A bridge inspection robot's sliding beam rides on a carriage with one of these side plates on each side. A second carriage bears the beam 4.6 m further out, toward negative x. Take the track's top as zero height, and x along it from the drive pinions. A guide rail 8 mm thick lies on the track, its free edge reaching past it. Track rollers of 52 mm diameter run on top of the rail and under it, near x = 110 and x = −320, with up to 2 kN each. The upper ones have a 24 mm eccentric collar and a nut 30 mm across flats outside. The lower ones are shut in by the track and must come out sideways, in a holder with a 56 mm body and a 92 mm flange, which three M8 screws on a 74 mm circle hold to the plate, one of them straight above the roller. The carriage's deck runs from x = −370 to 160, has its top at 108 mm and joins the inner face. A shelf for a side roller is welded to each end of the plate, 25 to 37 mm up, and laps 22 mm of the outer face. The track curves upward at 40 m radius. Four a year, outdoors.

I cut the cheek from 12 mm S355 by laser, 530 mm long and 210 mm high. The loads are light; 12 mm gives the holders' M8 screws one and a half diameters of thread.

Upper and lower rollers can't share one x. Their centres are 61 mm apart in height, while the holder's flange and the nut need 46 + 15 mm even flat to flat. So I move the lower ones 32 mm toward the middle, to x = 78 and −288, which makes the distance 69 mm.

The heights follow the curve: at x = −320 the track has risen 1.3 mm, and the hole goes up with it. Of the lower rollers, the one at −288 sits 1 mm further from the rail, which leaves the beam free to bow. The top edge stands 25 mm above the deck, giving a weld on both of the deck's faces. Holes are reamed, threads tapped, and the welded carriage is painted.

The part in build123d (millimetres):

```python
"""Rear cheek, drawn lying flat: y is the height above the track."""

import math
from build123d import *

PLATE = 12  # thickness of the cheek, and of the beam's pad on the deck
PLAY = 0.5  # beside a guide roller
ROLLER_D = 52
ECCENTRIC_D = 24
THROW = 1
BEARING_OFF, WAY_OFF, ROLLER_OFF, LOOSE_OFF = (ROLLER_D / 2 + gap for gap in (0.1, 0.3, PLAY, PLAY + THROW))  # from the rail to the centre of a roller that carries, runs at its side (not used here), guides, or only keeps
HOLDER_D = 56
HOLDER_FLANGE = 92
HOLDER_PCD = 74
ARC_R = 40000
GUIDE_T = 8
BOOM_H0 = 120
DECK_H = BOOM_H0 - PLATE
REAR_SPAN = (-370, 160)
REAR_ROLLERS = (110, -320)
STAGGER = 32
Z = Vector(0, 0, 1)


def polar(r, angle, centre=(0, 0)):
    return centre[0] + r * math.cos(math.radians(angle)), centre[1] + r * math.sin(math.radians(angle))


def rise(x):
    """How far the arc lies above its tangent at x."""
    return x * x / 2 / ARC_R


HOLDER_HOLES = [polar(HOLDER_PCD / 2, 90 + 120 * k) for k in range(3)]


def drill(spots, d):
    """Round holes in the sketch that is being drawn."""
    with Locations(*spots):
        Circle(d / 2, mode=Mode.SUBTRACT)


def holder_seats(spots):
    """The holes for a roller holder and its screws."""
    drill(spots, HOLDER_D + 0.3)
    drill([(x + u, y + v) for x, y in spots for u, v in HOLDER_HOLES], 8)


def plate(sketch, t=PLATE):
    """A flat piece, centred on its sketch."""
    with BuildPart() as piece:
        extrude(sketch.sketch, amount=t / 2, both=True, dir=Z)
    return piece.part


def outline(corners, radius=0):
    """A polygon with rounded corners."""
    with BuildSketch() as flat:
        with BuildLine():
            Polyline(*corners, close=True)
        make_face()
        if radius:
            fillet(flat.vertices(), radius)
    face = flat.sketch.face()
    return face if face.normal_at().Z > 0 else -face


def cheek_rollers(rollers):
    """Over the guide rail, and under it. The lower one toward the other carriage is wide, and leaves the beam free to bow."""
    staggered = [x - math.copysign(STAGGER, x) for x in rollers]
    return [(x, rise(x) + GUIDE_T + BEARING_OFF) for x in rollers], [(x, rise(x) - off) for x, off in zip(staggered, (ROLLER_OFF, LOOSE_OFF))]


span = REAR_SPAN
rollers = REAR_ROLLERS
top = DECK_H + 25

(x0, x1), low, (over, under) = span, -LOOSE_OFF - HOLDER_FLANGE / 2 - 4, cheek_rollers(rollers)
with BuildSketch() as flat:
    add(outline([(x0, -10), (x0 + 20, low), (x1 - 20, low), (x1, -10), (x1, DECK_H + 12), (x1 - 50, top), (x0 + 50, top), (x0, DECK_H + 12)], 8))
    drill(over, ECCENTRIC_D)
    holder_seats(under)

result = plate(flat)
```
